Seven of these make the commutator of a 12 V motor, and each links one coil tap to the brushes. They are embedded in a plastic hub on a 3 mm steel shaft. Distances run back from the coil's rear end.

- Tap: 0.8 mm wide, lying on the segment at 0, from a radius of 6.5 mm outward. It is soldered. The hub's disc ends at a radius of 8.7 mm.
- Hub: a band 9.5 mm across reaches back to 1.4 mm, and a solid tip runs from 5.2 to 7.2 mm.
- Brushes: two, opposite each other, 2 mm wide round the track and 3 mm long, from 1.9 to 4.9 mm. Neither may touch more than two segments.
- Track: 6.5 mm across, after 0.1 mm is skimmed off the radius in the hub.
- Current: 0.8 A. Speed: 5,300 rpm.
- No segment may lift or touch the shaft.
- 14,000 a year.

At 14,000 a year, a stamped and formed strip part pays. Copper carries the current, solders well and takes the tight bends. The strip is 0.5 mm thick, so 0.4 mm remains on the track after skimming.

Each bar covers 45.4 degrees, or 2.6 mm of the track, and leaves a gap of 6 degrees, or 0.34 mm. A 2 mm brush can bridge one gap but never reaches a third bar. The bar is 4.4 mm long and extends past the brush at both ends.

At the front, a riser 0.8 mm wide turns outward to a radius of 8.2 mm. It lies under the tap for 1.7 mm, enough for a solder joint. Its section of 0.4 mm² carries 0.8/0.4 = 2 A/mm².

At the rear, a tang of the same width bends 45 degrees inward. Buried in the hub's tip, it stops the bar from lifting, and it stays 0.7 mm from the shaft.

CAD program (CadQuery, mm):

```python
"""Commutator segment. A curved bar, with a riser for its tap at one end and an anchor tang at the other.

z runs back from the riser's front face, which lies 0.5 mm in front of the coil's rear end.
"""

import math

import cadquery as cq

MOTOR_D = 28
NOSE_H = 0.6
DISC_T = 3
BAND_L = 1.4
CORE_L = 10.8
SEGMENTS, COMMUTATOR_D, SEGMENT_T, SEGMENT_L, SLOT_ANGLE, SKIM = 7, 6.5, 0.5, 5.7, 6, 0.1
RISER_W, RISER_R, RISER_BEND, RISER_NECK = 0.8, 8.2, 0.4, 1.3
TANG_NECK, TANG_L, TANG_ANGLE = 0.3, 0.7, 45
CORE_D = COMMUTATOR_D + 2 * (SKIM - SEGMENT_T)
DISC_Z = NOSE_H + DISC_T
RISER_Z = DISC_Z - SEGMENT_T
TRACK_Z = DISC_Z + BAND_L


def turn_down(body, d, z0, z1):
    """Takes off all that lies outside a diameter, from z0 to z1."""
    ring = cq.Workplane("XY", origin=(0, 0, z0)).circle(MOTOR_D).circle(d / 2).extrude(z1 - z0)
    return body.cut(ring)


turned = True

inner, outer = CORE_D / 2, CORE_D / 2 + SEGMENT_T
outer_bend = RISER_BEND + SEGMENT_T
span = 360 / SEGMENTS - SLOT_ANGLE

bar = (
    cq.Workplane("XZ")
    .polyline([(inner, RISER_NECK), (outer, RISER_NECK), (outer, SEGMENT_L), (inner, SEGMENT_L)])
    .close()
    .revolve(span, (0, 0, 0), (0, 1, 0))
    .rotate((0, 0, 0), (0, 0, 1), -span / 2)
)

riser = (
    cq.Workplane("XZ")
    .moveTo(RISER_R, 0)
    .lineTo(inner + outer_bend, 0)
    .tangentArcPoint((inner, outer_bend), relative=False)
    .lineTo(inner, RISER_NECK)
    .lineTo(outer, RISER_NECK)
    .lineTo(outer, outer_bend)
    .tangentArcPoint((outer + RISER_BEND, SEGMENT_T), relative=False)
    .lineTo(RISER_R, SEGMENT_T)
    .close()
    .extrude(RISER_W / 2, both=True)
)

# The knee of the tang bends about this point
knee_x, knee_z = inner - RISER_BEND, SEGMENT_L + TANG_NECK
knee_cos, knee_sin = math.cos(math.radians(TANG_ANGLE)), math.sin(math.radians(TANG_ANGLE))
tang = (
    cq.Workplane("XZ")
    .moveTo(outer, SEGMENT_L)
    .lineTo(outer, knee_z)
    .tangentArcPoint((knee_x + outer_bend * knee_cos, knee_z + outer_bend * knee_sin), relative=False)
    .polarLine(TANG_L, 90 + TANG_ANGLE)
    .polarLine(SEGMENT_T, 180 + TANG_ANGLE)
    .lineTo(knee_x + RISER_BEND * knee_cos, knee_z + RISER_BEND * knee_sin)
    .tangentArcPoint((inner, knee_z), relative=False)
    .lineTo(inner, SEGMENT_L)
    .close()
    .extrude(RISER_W / 2, both=True)
)

result = bar.union(riser).union(tang)
if turned:
    result = turn_down(result, COMMUTATOR_D, TRACK_Z - RISER_Z, CORE_L)
```
